A breaker truck is cranked in from a cross beam, and a sprung tongue at each end of that beam anchors it in the panel's rails; a forced crank loads the pair with 7 kN. From the beam's middle, the tongue slides in a tube 21 mm deep and 41 mm high inside, which ends at 326 mm, and enters a window 20.6 mm deep and 22 mm high in the 3 mm rail at 329 mm; a 16 mm spring pushes it outward from 90 mm, and a hand grip draws it back 17 mm by two 10 mm legs at 190 and 270 mm, tapped M5, whose spacing scatters by a few tenths; the legs run in slots 10.3 mm high in the tube's front wall, which keep the tongue level with the window. At 102 mm the 6 mm stem of a locking pin crosses it, and the pin's 11.8 mm head, at rest flush with the inside of the tube's front wall, moves 7.5 mm inward to lock it; we build 4,000 a year, for indoor use with some condensation.

Each tongue takes half of the forced load, 3.5 kN. I use 20 mm square bright bar, which has 0.3 mm in front and behind in the rail's window. On the 3 mm rail it presses with 3,500 / (3 x 20) = 58 MPa, which mild steel bears.

The bar is sawn to 255.5 mm, so its tip stands 10.5 mm beyond the rail and, drawn back, lies 0.5 mm inside the beam's end. Chamfers of 3 mm above and below lead it into the window.

These are milled too:
- A 7 mm slot, open at the heel, lets the tongue slide past the locking pin's stem.
- A 12.5 mm seat, 7 mm deep, receives the pin's head when the tongue is fully out.
- A shallow 16.5 mm recess centres the spring.
- The grip's legs stand in 11 mm seats, with 5.8 mm screw holes, which take up the scatter of their spacing.

The tongue is symmetrical top to bottom, so one piece serves both ends. It is zinc-plated.

The part in CadQuery (millimetres):

```python
"""Beam tongue. Its slot slides over the locking pin's stem; the pin's head drops into the seat.

x = 0 lies midway between the grip's legs, 230 mm from the beam's middle, and +x points to the rail.
y = 0 and z = 0 are the bar's axis; the front, where the grip and the pin's head enter, looks to -y."""

import cadquery as cq

TRUCK_Y = 75
BEAM_Y = 50
TONGUE_SPAN = 685
TONGUE_TRAVEL = 17
TONGUE_Y, TONGUE_W = (BEAM_Y + TRUCK_Y) / 2, 20
TONGUE_SPRING_X, SPRING_SEAT_D, SPRING_SEAT = (38, 90), 16.5, 3
GRIP_X = 230
GRIP_SPAN = 80
GRIP_HOLE = 11
GRIP_Y = (2, -44)
GRIP_WEB = 4
GRIP_SCREW_HOLE = 5.8  # ISO 273 coarse: seats and holes take up the scatter of the bent grip's span
CUP_X = 102
LOCKING_HEAD, LOCKING_STEM, LOCKING_HOLE, LOCKING_TRAVEL = (30, 52), 6, 12.5, 7.5
TONGUE_SLOT, TONGUE_SLOT_END = LOCKING_STEM + 1, CUP_X + TONGUE_TRAVEL + 1 - GRIP_X
SIDES = (-1, 1)

heel, seat, tip = (x - GRIP_X for x in (TONGUE_SPRING_X[1] - SPRING_SEAT, CUP_X, TONGUE_SPAN / 2))
half, legs = TONGUE_W / 2, [s * GRIP_SPAN / 2 for s in SIDES]

front = cq.Workplane("XZ", origin=(0, -half, 0))
back = cq.Workplane("ZX", origin=(0, half, 0))

tongue = (
    cq.Workplane("XY")
    .box(tip - heel, TONGUE_W, TONGUE_W)
    .translate(((heel + tip) / 2, 0, 0))
    .faces(">X")
    .edges("|Y")
    .chamfer(3)
)
tongue = (
    tongue.copyWorkplane(front)
    .pushPoints([(heel, 0)])
    .slot2D(2 * (TONGUE_SLOT_END - heel) + TONGUE_SLOT, TONGUE_SLOT)
    .cutBlind(-TONGUE_W)
)
tongue = (
    tongue.copyWorkplane(front)
    .pushPoints([(seat, 0)])
    .hole(LOCKING_HOLE, LOCKING_HEAD[1] + LOCKING_TRAVEL - TONGUE_Y + half)
)
tongue = (
    tongue.copyWorkplane(cq.Workplane("YZ", origin=(heel, 0, 0)))
    .circle(SPRING_SEAT_D / 2)
    .cutBlind(SPRING_SEAT)
)
tongue = (
    tongue.copyWorkplane(front)
    .pushPoints([(x, 0) for x in legs])
    .cboreHole(GRIP_SCREW_HOLE, GRIP_HOLE, GRIP_Y[0] + half)
)
tongue = (
    tongue.copyWorkplane(back)
    .pushPoints([(0, x) for x in legs])
    .hole(GRIP_HOLE, half - GRIP_Y[0] - GRIP_WEB)
)

result = tongue
```
